A slope mower's electrical enclosure needs its front, floor and control panel. Side plates 584 mm apart close its ends, a lid its top. x runs rearward from the front face, y right from the middle, z up from the underside.

- Side plates' lower edge: straight from (x −8, z −92) to (184, 34); stay above it.
- Lid lips: x −0.5 and 182.5. M6 from outside at y 0, ±250; z 262 front, 162 rear.
- Tank bracket, front: M6 from outside, y ±139, z 82 and 134; 4 kg acting 110 mm out, 5 g.
- Front, 22 mm: grommets (y ±262, z 220), (±222, 192), and z 26 at y −245, −105, 30, 60, 90; antenna (224, 233).
- Panel, z 114: meter 37 × 24, y −235; 22 mm switches, −165 and 0; isolator 46, −90, M5 35 either side; rocker 19.2 × 12.9, y 70.
- Floor, M5: x 38/86, y 115/235; x 40/110, y −150 to 30 every 45.
- 300 yearly.

Since the side plates close the ends, front, floor and panel can be one strip of 2 mm S235, laser cut with every opening and folded three times. That leaves no seam in the floor. It is 584 mm wide and is welded to the plates at both ends.

The floor runs level for 132 mm, where it would meet the plates' rising edge. There it turns up by 34 degrees and then by 56 to the upright panel. The 34-degree bend comes last, so that the tall walls clear the press.

The lid and the tank bracket are bolted from outside, so their holes are 8.7 mm, for M6 clinch nuts. The bracket asks little: 4 × 9.81 × 5 × 0.11 = 22 N m, or about 210 N on each upper bolt, 52 mm above the lower pair. The rear wall ends at x = 182, half a millimetre inside the lid's lip.

The part in FreeCAD (millimetres):

```python
"""Rear box. Front wall, floor and control panel of the electrical box.

x and z are counted from the mower's origin: the front face lies at x = 332 and the underside at z = 300."""

import FreeCAD as App
import Part
from FreeCAD import Vector

SIDES = (-1, 1)
THIN = 2
CLEAR = {3: 3.4, 4: 4.5, 5: 5.5, 6: 6.6, 8: 9, 10: 11, 12: 13.5}  # clearance holes, ISO 273
CLINCH_HOLE = 8.7
FIT = 0.5  # on each side of a bolted panel in the welded frame
INSIDE = 292  # half the width between the side plates
ROOF = 580
BOX_X = 332
REAR_X = 516
BOX_FLOOR = 300
FLOOR_END = 464
REAR_LOW = 334
REAR_HIGH = 480
LID_SHEET = 1.5
WALL_X = REAR_X - LID_SHEET - FIT  # outside of the rear wall
LID_SCREW_Y = (-250, 0, 250)
LID_SCREW_Z = (562, 462)
GROMMET_HOLE, LOW_GROMMET_Z = 22, 326
GROMMET_AT = {
    "left run": (-262, 520), "left motor": (-222, 492), "right motor": (222, 492), "right run": (262, 520),
    **{lead: (y, LOW_GROMMET_Z) for lead, y in {"plus": -245, "generator": -105, "starter": 30, "earth": 60, "minus": 90}.items()},
}
SHELF_BOLT_Y = 139
SHELF_BOLT_Z = (382, 434)
INNER_WALL_X = WALL_X - THIN
CONTROLLER_AT = (394, 175)
CONTROLLER_BOLTS = (48, 120)
ANTENNA_AT = (224, 533)
PANEL_Z, SWITCH_HOLE, ISOLATOR_HOLE = 414, 22.5, 46  # 22 mm panel devices, IEC 60947-5-1
METER_Y, KEY_Y, ISOLATOR_Y, STOP_Y, ROCKER_Y = -235, -165, -90, 0, 70
METER_HOLE, ROCKER_HOLE = (37, 24), (19.2, 12.9)
SWITCHGEAR_Y = range(-150, 31, 45)
SWITCHGEAR_X = 407
FOOT_HOLES = 70
X, Y, Z = Vector(1, 0, 0), Vector(0, 1, 0), Vector(0, 0, 1)


def corners(length, width, centre=(0, 0)):
    return [(centre[0] + a * length / 2, centre[1] + b * width / 2) for a in SIDES for b in SIDES]


def near(shape, points):
    """The edges whose middles lie at the points."""
    return [e for e in shape.Edges if any(e.CenterOfMass.distanceToPoint(p) < 0.01 for p in points)]


def folded(line, t, half_width):
    """A bent sheet that lies to the left of the line in the XZ plane, with every bend to the left."""
    front = [Vector(x, 0, z) for x, z in line]
    ways = [(b - a).normalize() for a, b in zip(front, front[1:])]
    left = [w.cross(Y) for w in ways]
    back = [p + (a + b) * (t / (1 + a.dot(b))) for p, a, b in zip(front, left[:1] + left, left + left[-1:])]
    outline = Part.makePolygon(front + back[::-1] + front[:1])
    outline.translate(Y * -half_width)
    sheet = Part.Face(outline).extrude(Y * (2 * half_width))
    sheet = sheet.makeFillet(t, near(sheet, back[1:-1]))
    return sheet.makeFillet(2 * t, near(sheet, front[1:-1]))


def drill(points, way, d, depth):
    return [Part.makeCylinder(d / 2, depth, Vector(*p), way) for p in points]


def window(y, z, size):
    """A rectangular opening in the rear wall."""
    width, height = size
    return Part.makeBox(THIN, width, height, Vector(INNER_WALL_X, y - width / 2, z - height / 2))


FOOT_AT = [(SWITCHGEAR_X + s * FOOT_HOLES / 2, y) for y in SWITCHGEAR_Y for s in SIDES]
ISOLATOR_SCREW_AT = [(ISOLATOR_Y + s * FOOT_HOLES / 2, PANEL_Z) for s in SIDES]
CONTROLLER_BOLT_AT = corners(*CONTROLLER_BOLTS, CONTROLLER_AT)
SHELF_BOLT_AT = [(s * SHELF_BOLT_Y, z) for s in SIDES for z in SHELF_BOLT_Z]

line = [(BOX_X, ROOF - 3 * THIN), (BOX_X, BOX_FLOOR), (FLOOR_END, BOX_FLOOR), (WALL_X, REAR_LOW), (WALL_X, REAR_HIGH - 3 * THIN)]
part = folded(line, THIN, INSIDE)

# front wall
clinch_at = [(y, LID_SCREW_Z[0]) for y in LID_SCREW_Y] + SHELF_BOLT_AT
holes = drill([(BOX_X, *p) for p in clinch_at], X, CLINCH_HOLE, THIN)
holes += drill([(BOX_X, *p) for p in GROMMET_AT.values()], X, GROMMET_HOLE, THIN)
holes += drill([(BOX_X, *ANTENNA_AT)], X, SWITCH_HOLE, THIN)

# rear wall
holes += drill([(INNER_WALL_X, y, LID_SCREW_Z[1]) for y in LID_SCREW_Y], X, CLINCH_HOLE, THIN)
holes += drill([(INNER_WALL_X, y, PANEL_Z) for y in (KEY_Y, STOP_Y)], X, SWITCH_HOLE, THIN)
holes += drill([(INNER_WALL_X, ISOLATOR_Y, PANEL_Z)], X, ISOLATOR_HOLE, THIN)
holes.append(window(METER_Y, PANEL_Z, METER_HOLE))
holes.append(window(ROCKER_Y, PANEL_Z, ROCKER_HOLE))
holes += drill([(INNER_WALL_X, *p) for p in ISOLATOR_SCREW_AT], X, CLEAR[5], THIN)

# floor
holes += drill([(*p, BOX_FLOOR) for p in CONTROLLER_BOLT_AT + FOOT_AT], Z, CLEAR[5], THIN)

result = part.cut(holes)
Part.show(result)
```
